Sixteen magnets are glued round a motor's rotor core in two rows of eight. This part sits on each end of the core, stops the magnets lengthwise and spaces them while the glue sets.

The core is 60 in diameter. Magnets are 36° arcs, 35.8 long, from radius 30.05 to 36.5, one every 45°. The rear row is turned 7.5° from the front row. Each end face has a hole, 2.5 across and 3.5 deep, at radius 27, 3.75° from a front magnet's middle towards the rear row's; both holes lie at the same angle. Balancing putty covers the end face out to radius 24.5. A glass wrap 73 mm in bore goes over the magnets, and nothing may reach it. There is 5 mm of room beyond each end.

The rotor turns at 2,000 rpm and reaches 100 °C. We need 6,000 a year, preferably all alike.

Eight thin fingers on a ring, 6,000 times a year, is a job for injection moulding. PBT with 30% glass keeps its shape at 100 °C and isn't magnetic.

The ring is 2 mm thick, from 50 to 70 across. It covers most of each magnet's end, stays inside the wrap and clears the putty. The gap between two magnets is 9°. Each finger fills 8.6° of it, which leaves about 0.1 mm a side, and is 2.4 thick and 10 long, enough to guide a magnet's end. It stands 0.1 off the core to leave room for glue, and has 1° of draft.

A 2.4 mm peg, 3 long, sets the angle. It sits 3.75° off a magnet's middle, half the stagger. Turned over for the other end, the same ring drops into that end's hole with its fingers 7.5° further round, so one mould serves both rows.

The model, in CadQuery:

```python
"""Magnet spacer."""

import math
import cadquery as cq

POLES = 8
CORE_D = 60
GLUE = 0.05
MAGNET_ANGLE = 36
STAGGER = 7.5
SPACER_D, SPACER_BORE, SPACER_T = 70, 50, 2  # a ring on each end of the core, with a finger between each two magnets
FINGER_T, FINGER_LEN, FINGER_PLAY = 2.4, 10, 0.2  # play in degrees, 0.1 mm a side
PEG_R = 27
PEG_D = 2.4
PEG_LEN = 3


def polar(radius, angle):
    return radius * math.cos(math.radians(angle)), radius * math.sin(math.radians(angle))


PEG = polar(PEG_R, STAGGER / 2)


def sector(inner, outer, half_angle):
    """A piece of a ring about +x."""
    return (
        cq.Sketch()
        .segment(polar(inner, -half_angle), polar(outer, -half_angle))
        .arc(polar(outer, -half_angle), (outer, 0), polar(outer, half_angle))
        .segment(polar(outer, half_angle), polar(inner, half_angle))
        .arc(polar(inner, half_angle), (inner, 0), polar(inner, -half_angle))
        .assemble()
    )


plan = (
    sector(CORE_D / 2 + 2 * GLUE, CORE_D / 2 + 2 * GLUE + FINGER_T, (360 / POLES - MAGNET_ANGLE) / 2 - FINGER_PLAY)
    .vertices()
    .fillet(0.5)
    .reset()
)
finger = cq.Workplane("XY", origin=(0, 0, SPACER_T)).placeSketch(plan).extrude(FINGER_LEN, taper=1)
peg = cq.Workplane("XY", origin=(*PEG, SPACER_T)).circle(PEG_D / 2).extrude(PEG_LEN, taper=2)

spacer = cq.Workplane("XY").circle(SPACER_D / 2).circle(SPACER_BORE / 2).extrude(SPACER_T)
for i in range(POLES):
    spacer = spacer.union(finger.rotate((0, 0, 0), (0, 0, 1), (i + 0.5) * 360 / POLES))
spacer = spacer.union(peg)

result = spacer
```
